- The deck is a floor in an aircraft's pod. It carries a camera turret and an avionics tray, both on soft mounts.
- Datum: x from the pod's middle, y aft from the aircraft's datum (negative is ahead).
- It spans two 6 mm frames, whose facing sides lie at y = −634 and −197. Each has two windows 24.2 mm wide at x = ±66, cut to suit the deck's thickness.
- The pod is at least 190 mm wide inside at this height.
- Turret: axis at y = −518, four M4 studs at ±50 mm both ways. It passes down through a rubber ring made for an 80 mm hole.
- Tray: middle at y = −322, four M4 studs at x ±50 and y ±109 from there.
- A sensor's lead comes up at x = 0, y = −260.
- Loads at 3 g: 62 N from the turret, 28 N from the tray.
- 40 a year.

Under 100 N over a 437 mm span suits 6 mm plywood, cut by laser and varnished. It is light, and it glues well to the frames.

The deck is 180 mm wide, which leaves at least 5 mm to the pod's wall on each side. Two 24 mm tabs at each end reach 6 mm into the frames' windows, so the load rests on wood and not on a butt joint of glue. They also set the deck's height during bonding.

The 80 mm hole takes the rubber ring. Under the tray a window of 100 × 190 mm with 20 mm corners lets the sensor's lead through and saves about 75 g. It stays clear of the tray's four studs. All eight stud holes are 4.5 mm, and nuts close them from below.

CAD program (CadQuery, mm):

```python
"""Deck. Carries the turret and the avionics on their dampers.."""

import cadquery as cq

THICK_PLY = 6
CLEAR = {3: 3.4, 4: 4.5, 5: 5.5, 6: 6.6}  # clearance holes, ISO 273
NOSE_FRAME_Y = -637
FRONT_WALL_Y = -194
DECK_HALF = 90
TAB_X = 66
TAB_W = 24
SNUBBER_HOLE = 80
TRAY_Y = -322
TRAY_DAMPERS = (50, 109)
TURRET_Y = -518
TURRET_DAMPERS = (50, 50)


def corners(x, y):
    return [(x, y), (-x, y), (-x, -y), (x, -y)]


TURRET_DAMPER_AT = [(x, TURRET_Y + y) for x, y in corners(*TURRET_DAMPERS)]
TRAY_DAMPER_AT = [(x, TRAY_Y + y) for x, y in corners(*TRAY_DAMPERS)]
DECK_Y = (NOSE_FRAME_Y + THICK_PLY / 2, FRONT_WALL_Y - THICK_PLY / 2)

tray_window = (
    cq.Workplane("XY", origin=(0, TRAY_Y, 0))
    .rect(100, 190)
    .extrude(THICK_PLY)
    .edges("|Z")
    .fillet(20)
)

result = (
    cq.Workplane("XY", origin=(0, sum(DECK_Y) / 2, 0))
    .box(2 * DECK_HALF, DECK_Y[1] - DECK_Y[0], THICK_PLY, centered=(True, True, False))
    .rarray(2 * TAB_X, 1, 2, 1)
    .rect(TAB_W, DECK_Y[1] - DECK_Y[0] + 2 * THICK_PLY)
    .extrude(THICK_PLY)
    .faces(">Z")
    .workplane(origin=(0, 0, 0))
    .pushPoints([(0, TURRET_Y)])
    .hole(SNUBBER_HOLE)
    .pushPoints(TURRET_DAMPER_AT + TRAY_DAMPER_AT)
    .hole(CLEAR[4])
    .cut(tray_window)
)
```
